Two copper blades pass side by side through slots in a switch shaft and are pressed together by springs on a Ø8 mm pin; this part sits on the pin between them. It must stop the springs from closing the blades fully when they are off their 32 mm thick contacts, yet leave each blade 1 to 1.5 mm to spread as it climbs on. It also keeps the pair from sliding lengthwise through the shaft, whose flats lie 27 mm from its axis while the pin lies 38 mm from it, with a second pin opposite; 3,600 a year, in SF6 and at the blades' voltage.

A plain ring can do both jobs, so this is a brass sleeve, drilled, turned and parted off bar. Brass cuts quickly and doesn't rust.

Its length holds the blades apart: 29.6 mm, which is 32 less 1.2 for each blade. The blades therefore always have to spread when they meet a contact, and the springs, not the sleeve, set the grip.

Its diameter stops the sliding. From the pin's axis to the shaft's flat is 11 mm; a sleeve of Ø21.6 reaches 10.8 mm and leaves 0.2 mm, enough to assemble without letting the blades wander. A thin tube would let them slide until it met the flat. The 8.2 mm bore slips over the Ø8 pin.

CAD program (build123d, mm):

```python
"""Spacer sleeve. Keeps the blades apart when they are off their contacts, and the pair from sliding through the shaft."""

from build123d import *

PLAY = 0.4  # off the diameter: leaves 0.2 between sleeve and flat
CONTACT_T = 32
HUB_FLATS = 54  # between which the blades pass
BLADE_FLOAT = 1.2  # by which a fixed contact spreads each blade
PIN_R = 38
PIN_HOLE_D = 8.2
SLEEVE_D = 2 * PIN_R - HUB_FLATS - PLAY
ON_BASE = (Align.CENTER, Align.CENTER, Align.MIN)
bore = PIN_HOLE_D
outside = SLEEVE_D
length = CONTACT_T - 2 * BLADE_FLOAT

with BuildPart() as part:
    Cylinder(outside / 2, length, align=ON_BASE)
    Hole(bore / 2)

result = part.part
```
